The outlet flap of a pool robot swings on two short pins, one from each side. They are pushed into the flap first and laid into the ring together with it, as the ring leaves no room to slide them in afterwards. They must then stay for good.

Along the hinge axis, from the end of the flap's knuckle:
- the knuckle's hole is 4.3 mm across at its mouth, narrows evenly to 4.0 mm, and is 16 mm deep;
- an open trough in the ASA ring starts 0.3 mm outside the knuckle and runs on for 9.1 mm. Its radius is 3.33 mm, and its axis lies 1.3 mm above the ring's face, so only the lower part of the pin's outer end is embraced.

The jet levers on the open flap with up to 10 N across each pin. The flap must fall freely through 70 degrees. Sun, chlorine, no metal that could stain; 120,000 a year.

An open trough can't grip a pin by itself, so the pin is cemented. ABS dissolves in the same solvent as the ring's ASA, and the two fuse along the trough.

The outer end is a head 6.6 mm across and 9 mm long, which gives the joint its length and fills the trough. From it a pin of 4 mm reaches 7.7 mm into the knuckle, with 0.3 mm of play so that the flap falls freely. With 10 N at mid-length, about 4 mm from the head, the bending stress is some 6.5 MPa.

The head's inner face stands 0.3 mm off the knuckle and keeps the flap centred. The pin tapers slightly and has a bevelled tip to find the hole.

A solid head would sink as it cools and lose contact with the trough. It is cored from its outer end, which leaves a wall of about 1.7 mm. The mould parts under the head.

CAD program (build123d, mm):

```python
"""Hinge pin, along z. z = 0 is the head's inner face, 0.3 outside the knuckle's end; the head points to +z, the pin to -z."""

from build123d import *

HINGE_HEAD = (6.6, 9)
HINGE_PIN_D = 4
HINGE_PIN_L = 8


def outline(corners, plane=Plane.XY):
    """A sketch through the corners; a third number rounds that corner."""
    with BuildSketch(plane) as sketch:
        Polygon(*[c[:2] for c in corners], align=None)
        for c in corners:
            if len(c) > 2:
                fillet(sketch.vertices().sort_by_distance((*c[:2], 0))[0], c[2])
    return sketch.sketch


def lathe(corners, plane=Plane.XY, mode=Mode.ADD, arc=360):
    """Revolves (radius, height) corners about the plane's normal."""
    section = outline(corners, Plane(plane.origin, x_dir=plane.x_dir, z_dir=-plane.y_dir))
    return revolve(section, Axis(plane.origin, plane.z_dir), arc, mode=mode)


r, head = HINGE_PIN_D / 2, HINGE_HEAD[0] / 2
with BuildPart() as pin:
    lathe([(0, -HINGE_PIN_L), (r - 0.6, -HINGE_PIN_L), (r - 0.08, 0.7 - HINGE_PIN_L), (r, 0), (head, 0), (head - 0.09, HINGE_HEAD[1], 0.8), (r - 0.4, HINGE_HEAD[1]), (r - 0.5, 1.5), (0, 1.5)])

result = pin.part
```
